On top of a robot gripper a valve terminal of under 1 kg stands across two parallel rails. This part bridges the rails, lifts the terminal and lets its tubes through.

Positions are along the bridge, from the middle of the gap:
- The rails' inner edges are at ±27 mm. M6 screws come up through them at ±38 mm and reach 8 mm past their top faces.
- The terminal's foot is 12 mm above the rails. Two M4 screws go up into it from below, at ±21.5 mm.
- Three 6 mm tubes drop from the terminal at −11.5, 0 and 11.5 mm, in rubber bushes made for 8.5 mm holes.
- Two 3 mm leads also drop from the foot, the nearer one 12 mm to one side of the line of tubes.
- The robot accelerates at half a g. 60 needed a year.

A plain bar does this: 92 x 14 x 12 mm, milled from 6061, with every hole drilled from one side. The load is under 15 N, so the holes set the sizes.

The 14 mm width leaves 2.75 mm beside each 8.5 mm tube hole. It also keeps the bar's edge 7 mm from the tube line, and the nearer lead starts at 10.5 mm, so both leads drop past freely. Along the bar there is 3 mm between tube holes and 3.5 mm from the outer ones to the M4 clearance holes.

The M6 holes are tapped right through, so the rails' screws pull the bar down without nuts under the terminal. At 92 mm long, the bar rests on 19 mm of each rail and has 8 mm beyond each thread's centre.

CAD program (build123d, mm):

```python
"""Valve riser."""

import math
from collections import namedtuple
from build123d import *

RAIL_RIB = 38
RISER_W = 14
RISER_H = 12
RISER_L = 92
RISER_TUBES, RISER_SCREW = (-11.5, 0, 11.5), 21.5
ROD_THREAD = 14
G18, G14 = 9.73, 13.16  # ISO 228 pipe threads G1/8 and G1/4
PITCH = {3: 0.5, 4: 0.7, 5: 0.8, 6: 1, 8: 1.25, 10: 1.5, ROD_THREAD: 1, G18: 0.907, G14: 1.337}
DRILL_POINT = math.tan(math.radians(20))
LEAD_IN = 0.4
UP = (0, 0, 1)
DOWN = (0, 0, -1)
RIGHT = (1, 0, 0)
BACK = (0, 1, 0)
ON = (Align.CENTER, Align.CENTER, Align.MIN)
Drilling = namedtuple("Drilling", "kind at along d depth through", defaults=[False])


def pilot(hole):
    """Diameter and depth of the drill that goes ahead of a tap or a reamer."""
    if hole.kind == "tap":
        return round(hole.d - PITCH[hole.d] + 0.01, 1), hole.depth + (0 if hole.through else 1.5 * PITCH[hole.d] + 0.2)
    return round(hole.d - (0.2 if hole.d < 13 else 0.5), 1), hole.depth + (0 if hole.through else 0.7)


def tapped(at, along, d, screw, through=False):
    """A thread for a screw that goes in so far; through: a thread right through that thickness."""
    return Drilling("tap", at, along, d, screw if through else screw + 1.5 * PITCH[d] + 0.1, through)


def hole_profile(hole):
    r = hole.d / 2
    if hole.kind == "sink":
        return [(0, 0), (r, 0), (0, r)]
    if hole.kind in ("seat", "groove"):
        return [(0, 0), (r, 0), (r, hole.depth), (0, hole.depth)]
    mouth = [(r + LEAD_IN, 0), (r, LEAD_IN)] if hole.kind in ("ream", "bore") else [(r, 0)]
    if hole.through or hole.kind == "bore":
        return [(0, 0), *mouth, (r, hole.depth), (0, hole.depth)]
    if hole.kind == "drill":
        return [(0, 0), *mouth, (r, hole.depth), (0, hole.depth + r * DRILL_POINT)]
    d, depth = pilot(hole)
    return [(0, 0), *mouth, (r, hole.depth), (d / 2, hole.depth), (d / 2, depth), (0, depth + d / 2 * DRILL_POINT)]


def turned(profile):
    """A body of revolution about z from (radius, height) points."""
    with BuildPart() as body:
        with BuildSketch(Plane.XZ):
            with BuildLine():
                Polyline(*profile, close=True)
            make_face()
        revolve(axis=Axis.Z)
    return body.part


def drill(holes):
    """Cuts a table of holes from the part that is being built."""
    for hole in holes:
        add(seat(hole.at, hole.along) * turned(hole_profile(hole)), mode=Mode.SUBTRACT)


def seat(at, way=UP):
    """The place of a part whose own z points that way."""
    return Location(Plane(at, x_dir=BACK if abs(way[0]) > 0.999 else Vector(RIGHT) - Vector(way).normalized() * Vector(way).normalized().X, z_dir=way))


RISER_HOLES = [
    *[tapped((0, y, RISER_H), DOWN, 6, RISER_H, True) for y in (-RAIL_RIB, RAIL_RIB)],
    *[Drilling("drill", (0, y, RISER_H), DOWN, 8.5, RISER_H, True) for y in RISER_TUBES],
    *[Drilling("drill", (0, y, RISER_H), DOWN, 4.5, RISER_H, True) for y in (-RISER_SCREW, RISER_SCREW)],
]

with BuildPart() as riser:
    Box(RISER_W, RISER_L, RISER_H, align=ON)
    drill(RISER_HOLES)

result = riser.part
```
